Design the low cross-member of a welded side frame that holds one end of a measuring bridge over a granite plate. Take the granite's face as datum. Two struts of 80 × 60 mm tube, 60 mm across the frame, lean towards each other at 24.5° from vertical; 65 mm above the datum their inner faces are 731.6 mm apart. A post, 80 mm along the member and 60 mm across, stands on its middle with its foot 105 mm above the datum. Foot plates below reach 9.5 mm above the datum and must stay clear. The post may bring down the frame's whole 400 N, and the middle may sink no more than 0.03 mm. Four are needed a year.

Stiffness decides here, not strength. I use 80 × 60 × 4 mm tube in mild steel with the 80 mm side upright. Treated as a simple beam over 731.6 mm, it sinks about 0.017 mm under 400 N, at about 3 MPa.

The 60 mm width makes its sides flush with the struts and the post, so the joints can be welded on flat faces. With its top at 105 mm, the underside is 25 mm above the granite and 15.5 mm clear of the foot plates.

Both ends are sawn at 24.5°, in opposite directions, so that the rail is longest at the bottom and meets the leaning struts along its whole depth. The length of 731.6 mm is measured on the centreline. Sawing is the only operation, and the rail is painted with the welded frame.

CAD program (build123d, mm):

```python
"""Frame foot rail, drawn along x with y up; y = 0 is its centreline, 65 mm above the granite's face.

The heights PLATE_TOP, FRAME_FOOT and FOOT_RAIL_Z count from the floor, 895 mm below that face.
"""

import math
from collections import namedtuple
from build123d import *

Tube = namedtuple("Tube", "w h wall length start end", defaults=(0, 0))  # start, end: mitres in degrees
CUT = Mode.SUBTRACT
TUBE_CORNER = 1.5  # outside radius of steel tube, in walls


def cos(degrees):
    return math.cos(math.radians(degrees))


def tan(degrees):
    return math.tan(math.radians(degrees))


PLATE_TOP = 895
FRAME_FOOT_Y = 479
FRAME_LEAN = 24.5
FRAME_W = 60
FRAME_DEPTH = 80
FRAME_WALL = 4
FACED_PLATE = 9.5  # thickness of the foot plates, which are ground flat and level after welding
FRAME_FOOT = PLATE_TOP + FACED_PLATE
FOOT_RAIL_Z = 960
STRUT_WIDTH = FRAME_DEPTH / cos(FRAME_LEAN)
STRUT_INSIDE = FRAME_FOOT_Y - STRUT_WIDTH
FRAME_FOOT_RAIL = Tube(FRAME_DEPTH, FRAME_W, FRAME_WALL, 2 * (STRUT_INSIDE - (FOOT_RAIL_Z - FRAME_FOOT) * tan(FRAME_LEAN)), FRAME_LEAN, -FRAME_LEAN)


def prism(corners, thickness, plane=Plane.XY, mode=Mode.ADD):
    with BuildSketch(plane) as outline:
        Polygon(*corners, align=None)
    extrude(outline.sketch, thickness, dir=plane.z_dir, mode=mode)


def sawn(tube):
    """A length of steel tube along x, with its mitres."""
    with BuildSketch(Plane.YZ.offset(-tube.w)) as section:
        RectangleRounded(tube.w, tube.h, TUBE_CORNER * tube.wall)
        RectangleRounded(tube.w - 2 * tube.wall, tube.h - 2 * tube.wall, (TUBE_CORNER - 1) * tube.wall, mode=CUT)
    extrude(section.sketch, tube.length + 2 * tube.w)
    start, end = tube.w * tan(tube.start), tube.w * tan(tube.end)
    prism([(-start, -tube.w), (tube.length - end, -tube.w), (tube.length + end, tube.w), (start, tube.w)], 2 * tube.h, Plane.XY.offset(-tube.h), Mode.INTERSECT)


with BuildPart() as rail:
    sawn(FRAME_FOOT_RAIL)

result = rail.part
```
